The visible face of an amplifier's control panel lies on a steel chassis and is read by a player standing behind it. From the panel's centre, seven potentiometers with 9.5 mm bushes stand every 35 mm from −185 to 25 mm. Two 9.5 mm jacks are at −214 mm, 12 mm ahead and behind. A 16 mm lamp bush is at 95 mm, and 12 mm bushes for two switches and a fuse are at 150, 173 and 205 mm; these four have a 1 mm flat on the plus side. Knobs are 20 mm wide and turn 300°. The steel has small holes 10.8 mm to the minus side of each potentiometer that mustn't show. The recess is 468 mm wide and starts 39 mm ahead of centre. Hands sweat on it; 150 a year.

Sweat and rubbing would wear printed marks away, so the plate is 1 mm stainless 304 with engraved ones. A laser cuts the outline and holes and engraves the marks.

At 456 × 68 mm it clears the recess by 6 mm at each end and 5 mm in front, and hides the small holes in the steel. It needs no fixings of its own: the nuts of the controls trap it.

Round bushes get 10 mm holes. The other four get D-shaped holes, 0.3 mm over size, so that switches and holders can't spin when tightened.

Each dial has eleven ticks, 30° apart, with the gap toward the player. They run from 12 to 16 mm radius. That starts 2 mm outside the knob, so they stay visible, and leaves 3 mm between neighbouring dials.

Without lettering, the seven knobs and two switches can't be told apart, and whoever changes the fuse can't see its rating. So the laser also engraves INPUT at −214 mm, the names in `CONTROLS` at their knobs, STANDBY at 150 mm, POWER at 173 mm and T2A 250V at 205 mm. Letters 3 mm high, centred 24 mm behind the panel's centre and upright to the player, clear the ticks and nuts. STANDBY and POWER, the closest pair, stay about 7 mm apart. The letters are plain strokes 0.3 mm wide, like the ticks, with small gaps where strokes would meet, so they need no font.

The model, in CadQuery:

```python
"""Control plate."""

import math

import cadquery as cq

PLATE_T = 1
CONTROLS = ["volume", "treble", "bass", "middle", "reverb", "speed", "intensity"]
FIRST_KNOB_X = -185
KNOB_PITCH = 35
SWEEP = 300
KNOB_XS = [FIRST_KNOB_X + k * KNOB_PITCH for k in range(len(CONTROLS))]
SWITCH_XS = (150, 173)
INPUTS, LAMP_X, FUSE_X = [(-214, -12), (-214, 12)], 95, 205
BUSH = 9.5
SWITCH_BUSH = 12
LAMP_BUSH = 16
BUSH_PLAY = 0.5
BUSH_FLAT = 1  # keys the switches, fuse holder and lamp holder in D-shaped holes
PLATE_L, PLATE_W, TICKS, TICK_FROM, TICK_TO = 456, 68, 11, 12, 16
PANEL_HOLES = [(x, 0) for x in KNOB_XS] + INPUTS
KEYED_HOLES = [*[(x, SWITCH_BUSH) for x in (*SWITCH_XS, FUSE_X)], (LAMP_X, LAMP_BUSH)]
LABEL_Y, GRID, LINE_W = 24, 0.45, 0.3  # letters are 6 grid steps and a line's width high: 3 mm
LETTERS = {  # strokes through grid points, each given by its x and y; they mustn't touch
    " ": [],
    "0": ["03 05 16 36 45 41 30 10 01 02"],
    "2": ["05 16 36 45 44 01 00 40"],
    "5": ["46 06 03 33 42 41 30 00"],
    "A": ["00 05 16 36 45 40", "13 33"],
    "B": ["01 06 36 45 44 33 13", "42 41 30 00"],
    "D": ["01 06 36 45 41 30 00"],
    "E": ["46 06 00 40", "13 33"],
    "I": ["20 26"],
    "L": ["06 00 40"],
    "M": ["00 06 16 23 36 46 40"],
    "N": ["00 06 16 30 40 46"],
    "O": ["03 05 16 36 45 41 30 10 01 02"],
    "P": ["00 06 36 45 44 33 13"],
    "R": ["00 06 36 45 44 33 13", "22 40"],
    "S": ["45 36 16 05 04 13 33 42 41 30 10 01"],
    "T": ["06 46", "20 25"],
    "U": ["06 01 10 30 41 46"],
    "V": ["06 21 46"],
    "W": ["06 00 10 23 30 40 46"],
    "Y": ["06 24 46", "20 23"],
}
LABELS = [
    (INPUTS[0][0], "INPUT"),
    *[(x, name.upper()) for x, name in zip(KNOB_XS, CONTROLS)],
    *zip(SWITCH_XS, ("STANDBY", "POWER")),
    (FUSE_X, "T2A 250V"),
]


def keyed(d, play=0):
    """A bush with a flat, as long as the plate is thick; with play, its hole."""
    r = (d + play) / 2
    flat_x = r - BUSH_FLAT
    flat_y = math.sqrt(r**2 - flat_x**2)
    return (
        cq.Workplane("XY")
        .moveTo(flat_x, flat_y)
        .threePointArc((-r, 0), (flat_x, -flat_y))
        .close()
        .extrude(PLATE_T)
    )


def stroke(points):
    """A pocket along a line through points (complex numbers), with square ends and mitred corners."""
    r = LINE_W / 2
    ways = [(b - a) / abs(b - a) for a, b in zip(points, points[1:])]
    points = [points[0] - r * ways[0], *points[1:-1], points[-1] + r * ways[-1]]
    sides = [
        1j * r * (a + b) / (1 + (a * b.conjugate()).real)
        for a, b in zip(ways[:1] + ways, ways + ways[-1:])
    ]
    outline = [p + s for p, s in zip(points, sides)]
    outline += [p - s for p, s in zip(points, sides)][::-1]
    return (
        cq.Workplane("XY", origin=(0, 0, PLATE_T))
        .polyline([(p.real, p.imag) for p in outline])
        .close()
        .extrude(-0.3)
    )


plate = (
    cq.Workplane("XY")
    .box(PLATE_L, PLATE_W, PLATE_T, centered=(True, True, False))
    .edges("|Z")
    .fillet(8)
    .faces(">Z")
    .workplane(origin=(0, 0, 0))
    .pushPoints(PANEL_HOLES)
    .hole(BUSH + BUSH_PLAY)
)
for x, d in KEYED_HOLES:
    plate = plate.cut(keyed(d, 0.3).translate((x, 0, 0)))

# dial ticks
ticks = (
    cq.Workplane("XY", origin=(0, 0, PLATE_T))
    .polarArray((TICK_FROM + TICK_TO) / 2, -90 - SWEEP / 2, SWEEP, TICKS)
    .rect(TICK_TO - TICK_FROM, 0.3)
    .extrude(-0.3)
)
for x in KNOB_XS:
    plate = plate.cut(ticks.translate((x, 0, 0)))

# lettering, upright to the player, who stands on the plus side of y
letters = cq.Workplane("XY")
for x, label in LABELS:
    for k, letter in enumerate(label):
        middle = complex(3 * len(label) - 1 - 6 * k, 3)  # the label's, from this letter's corner
        for line in LETTERS[letter]:
            spots = [complex(int(spot[0]), int(spot[1])) for spot in line.split()]
            letters.add(stroke([complex(x, LABEL_Y) - GRID * (spot - middle) for spot in spots]))
plate = plate.cut(letters)

result = plate
```
